Please design the upper housing of a small sealed servo. It closes the gear room, carries the output shaft's upper bearings and hangs the servo in its frame.

Datum: mid-plan, at the joint with the 31 x 15 mm case below. That case has a 29 x 13 mm spigot, 1.2 high, corners cut at 45°, with a 0.6 mm O-ring, and M1.6 threads at (±14, ±6).

- Output shaft, 6 mm, at (7.75, 0): two 6 x 10 x 2.5 bearings from 12.7 up, then an O-ring of 0.8 cord. The horn turns above 20.7.
- Needle cups 4.6 x 5 at (-0.63, 1.25) and (-7.08, 1.14), from 14.4 up. Gears reach 14.3 round them, the widest 10.5 mm across, on the second axis.
- Below 12.5, a bridge 12.8 wide stands from x = -14.4 to 3.5, its outer corners cut at 45° like the spigot's, and an 11.6 mm gear turns on the output shaft.
- Dowels, 2 mm, at (1.8, -4.95) and (-9.1, -4.95), ending at 17.6.
- Frame: M2 at (±17.5, ±1.9), or cross screws at x = ±17.5, height 17.8. Outline 39.5 x 15.
- A 3.3 mm vent membrane.

Loads: 290 N across the shaft bearings, 740 N on the nearer mount. IP68. We need 1,200 a year.

Bearing seats and dowel holes must agree with the gear deck below, so they are all cut in one set-up, from 6061-T6 bar. Two more set-ups do the outside. Hard anodising covers it, except the bearing seats and dowel holes, which are plugged: a 25 µm coat would take 25 µm off their diameters, and the dowels would not enter.

The ears are 7.2 wide and 4.2 thick, flush with the top at 20 mm. The nearer one bends over 2.25 mm: 740 x 2.25 / 21.2 = 79 MPa. Upright and cross holes meet inside the ear, so a frame uses one set or the other.

Below the ears the corners are cut at 45°, which gives the screw heads room on a 3.7 mm flange, outside the seal.

The roof is thick where it works: 7.3 mm over the output for both bearings and the seal groove, 5.6 mm elsewhere for the needle cups. Over the cups 0.6 mm is left. The groove is 7.35 mm across, which squeezes the 0.8 mm cord to 0.675. The vent covers a 1 mm hole into the gear room.

CAD program (CadQuery, mm):

```python
"""Top case. Heights count from the underside of the whole servo, so the brief's datum, the joint, lies at 30."""

import math
import cadquery as cq

LENGTH, THICK, HEIGHT, CORNER_R = 31, 15, 50, 1.4
UPPER_JOINT = 30
FLANGE_TOP = 33.7
NECK_LENGTH = 30.5
TOP_CHAMFER, EDGE_CHAMFER, SEAM_CHAMFER = 0.4, 0.2, 0.1
UPPER_SCREW = (14, 6)
SCREW_CLEAR = 1.8
EAR_SPAN, EAR_WIDTH, EAR_THICK, EAR_R = 39.5, 7.2, 4.2, 0.5
MOUNT_HOLE, EAR_PITCH, EAR_ROWS, CROSS_HOLE_Z = 2.2, 35, 3.8, 47.8  # clearance for M2
SCALLOP = 17.5
BLEND_R = 3
POCKET_R = 2.6
VENT, VENT_D, VENT_THICK = (-6.8, -4.7), 3.3, 0.2
VENT_HOLE = 1
WALL = 0.95
ROOM_SLANT = 16.3
UPPER_SLANT = 17
UPPER_PLAY = 0.05
GLAND_WIDE = 0.45
GLAND_HIGH = 0.8
RECESS_PLAY = 0.2
LEAD_IN = 0.3
SEAT_RELIEF = 0.6
DRILLED_LEAD = (0.3, 118)
RING_PRESS, CUP_PRESS = 0.01, 0.02  # seats in light alloy: N7 for ball bearings, R6 for drawn cups
PRESSURE_ANGLE = 20
# gears: module, teeth, shift
PINION_3, WHEEL_4 = (0.3, 10, 0.55), (0.3, 33, -0.55)
PINION_4, OUTPUT_WHEEL = (0.4, 14, 0.6), (0.4, 28, -0.4)
CENTRE_ANGLE, THIRD_ANGLE = 171.5, 181  # of the centre shaft from the output, and of the third from the centre shaft
DECK = 31.2
BOSS_FACE = 42.7
CEILING = 44.4
SHOULDER = 0.2
# bearings: outside, width
NEEDLE_CUP = (4.6, 5)
HEAD_BEARING = (10, 2.5)
BOSS_X, BOSS_SLANT = 2.2, 3.2  # x and x - y of the top case's boss, which holds the head bearings and one dowel
HEAD_SEAT = BOSS_FACE + 2 * HEAD_BEARING[1]
OUTPUT = (7.75, 0)
SHAFT_HOLE = 6.15
HEAD_RELIEF = 8.8
SHAFT_GLAND = 7.35
SHAFT_GLAND_Z = (48.3, 49.4)
DOWELS = ((1.8, -4.95), (-9.1, -4.95))
DOWEL_D = 2
DOWEL_PLAY = 0.01
DOWEL_HOLE_TOP = 48


def involute(angle):
    return math.tan(angle) - angle


def centres(pinion, wheel):
    """Centre distance of a pair with profile shift."""
    module, pinion_teeth, pinion_shift = pinion
    _, wheel_teeth, wheel_shift = wheel
    teeth, flank = pinion_teeth + wheel_teeth, math.radians(PRESSURE_ANGLE)
    wanted, working = involute(flank) + 2 * math.tan(flank) * (pinion_shift + wheel_shift) / teeth, flank
    for _ in range(5):
        working -= (involute(working) - wanted) / math.tan(working) ** 2
    return module * teeth / 2 * math.cos(flank) / math.cos(working)


def polar(origin, radius, angle):
    return origin[0] + radius * math.cos(math.radians(angle)), origin[1] + radius * math.sin(math.radians(angle))


CENTRE = polar(OUTPUT, centres(PINION_4, OUTPUT_WHEEL), CENTRE_ANGLE)
THIRD = polar(CENTRE, centres(PINION_3, WHEEL_4), THIRD_ANGLE)


def four(x, y):
    return [(x, y), (-x, y), (-x, -y), (x, -y)]


UPPER_SCREWS = four(*UPPER_SCREW)
EAR_HOLES = four(EAR_PITCH / 2, EAR_ROWS / 2)


def about_x(upper):
    """A whole outline from its half above the x axis."""
    return [*upper, *[(x, -y, r) for x, y, r in reversed(upper)]]


def about_both(quarter):
    """A whole outline from its first quadrant."""
    return about_x([*quarter, *[(-x, y, r) for x, y, r in reversed(quarter)]])


def room(slant, grow=0.0):
    """The octagon inside the walls, grown all round."""
    x, y, slant = LENGTH / 2 - WALL + grow, THICK / 2 - WALL + grow, slant + grow * math.sqrt(2)
    return about_both([(x, slant - x, POCKET_R + grow), (slant - y, y, POCKET_R + grow)])


ROOM_Y = THICK / 2 - WALL
BODY = about_both([(LENGTH / 2, THICK / 2, CORNER_R)])
UPPER_ROOM = room(ROOM_SLANT)
UPPER_RECESS, UPPER_GLAND = room(UPPER_SLANT), room(UPPER_SLANT, GLAND_WIDE - UPPER_PLAY)
UPPER_RECESS_TOP = DECK + RECESS_PLAY
NECK = about_both([(NECK_LENGTH / 2, SCALLOP - NECK_LENGTH / 2, BLEND_R), (SCALLOP - THICK / 2, THICK / 2, BLEND_R)])
CROWN = about_both([(EAR_SPAN / 2, EAR_WIDTH / 2, EAR_R), (SCALLOP - EAR_WIDTH / 2, EAR_WIDTH / 2, POCKET_R), (SCALLOP - THICK / 2, THICK / 2, BLEND_R)])
GEAR_ROOM = [(BOSS_X, ROOM_Y, POCKET_R), *UPPER_ROOM[2:6], (BOSS_SLANT - ROOM_Y, -ROOM_Y, POCKET_R), (BOSS_X, BOSS_X - BOSS_SLANT, POCKET_R)]


def outline(corners, z):
    """A sketch of rounded corners at a height."""
    points = [corner[:2] for corner in corners]
    sketch = cq.Sketch().polygon([*points, points[0]])
    for x, y, radius in corners:
        sketch = sketch.reset().vertices(cq.selectors.NearestToPointSelector((x, y, 0))).fillet(radius)
    return cq.Workplane("XY", origin=(0, 0, z)).placeSketch(sketch.reset())


def lead_deep(lead, angle):
    return lead / math.tan(math.radians(angle / 2))


def bore(part, at, d, start, end, lead=0.0, angle=90):
    """Cuts an upright hole from one height to another in the part; lead chamfers its mouth at the start."""
    part = part.cut(cq.Workplane("XY", origin=(*at, start)).circle(d / 2).extrude(end - start))
    if lead:
        part = part.cut(cq.Solid.makeCone(d / 2 + lead, d / 2, lead_deep(lead, angle), cq.Vector(*at, start), cq.Vector(0, 0, end - start)))
    return part


def opening(part):
    """The edges of the largest opening in the part's underside."""
    wires = part.faces("<Z").val().innerWires()
    return part.newObject(max(wires, key=lambda wire: wire.Length()).Edges())


def seat_d(bearing):
    return bearing[0] - (CUP_PRESS if bearing is NEEDLE_CUP else RING_PRESS)


def cross_hole(part, x, z):
    part = part.cut(cq.Workplane("XZ", origin=(x, 0, z)).circle(MOUNT_HOLE / 2).extrude(EAR_WIDTH / 2, both=True))
    for side in (1, -1):
        part = part.cut(cq.Solid.makeCone(MOUNT_HOLE / 2 + SEAM_CHAMFER, MOUNT_HOLE / 2, SEAM_CHAMFER, cq.Vector(x, side * EAR_WIDTH / 2, z), cq.Vector(0, -side, 0)))
    return part


case = (
    outline(BODY, UPPER_JOINT).extrude(FLANGE_TOP - UPPER_JOINT)
    .faces(">Z").edges().chamfer(EDGE_CHAMFER)
    .faces("<Z").edges().chamfer(SEAM_CHAMFER)
    .union(outline(NECK, HEIGHT - EAR_THICK).extrude(FLANGE_TOP - EDGE_CHAMFER + EAR_THICK - HEIGHT))
    .union(outline(CROWN, HEIGHT).extrude(-EAR_THICK))
    .faces(">Z").edges().chamfer(TOP_CHAMFER)
)
for at in EAR_HOLES:
    case = bore(case, at, MOUNT_HOLE, HEIGHT, HEIGHT - EAR_THICK, SEAM_CHAMFER)
for side in (1, -1):
    case = cross_hole(case, side * EAR_PITCH / 2, CROSS_HOLE_Z)
for at in UPPER_SCREWS:
    case = bore(case, at, SCREW_CLEAR, UPPER_JOINT, FLANGE_TOP)
case = bore(case, VENT, VENT_D + 0.1, HEIGHT, HEIGHT - VENT_THICK)

# gear room, seal rebate, bearing seats, dowel holes and shaft seal groove
case = bore(case, VENT, VENT_HOLE, HEIGHT, CEILING)
case = case.cut(outline(UPPER_GLAND, UPPER_JOINT).extrude(GLAND_HIGH))
case = opening(case).chamfer(EDGE_CHAMFER)
case = (
    case.cut(outline(UPPER_RECESS, UPPER_JOINT).extrude(UPPER_RECESS_TOP - UPPER_JOINT))
    .cut(outline(UPPER_ROOM, UPPER_JOINT).extrude(BOSS_FACE - UPPER_JOINT))
    .cut(outline(GEAR_ROOM, BOSS_FACE).extrude(CEILING - BOSS_FACE))
)
for at in (CENTRE, THIRD):
    case = bore(case, at, seat_d(NEEDLE_CUP), CEILING, CEILING + NEEDLE_CUP[1], LEAD_IN)
for at, mouth in zip(DOWELS, (BOSS_FACE, CEILING)):
    case = bore(case, at, DOWEL_D + DOWEL_PLAY, mouth, DOWEL_HOLE_TOP, *DRILLED_LEAD)
    case = bore(case, at, SCREW_CLEAR, DOWEL_HOLE_TOP, DOWEL_HOLE_TOP + SEAT_RELIEF)
case = bore(case, OUTPUT, seat_d(HEAD_BEARING), BOSS_FACE, HEAD_SEAT, LEAD_IN)
case = bore(case, OUTPUT, HEAD_RELIEF, HEAD_SEAT, HEAD_SEAT + SHOULDER)
case = bore(case, OUTPUT, SHAFT_HOLE, HEIGHT, HEAD_SEAT, LEAD_IN)
case = bore(case, OUTPUT, SHAFT_GLAND, *SHAFT_GLAND_Z)

result = case
```
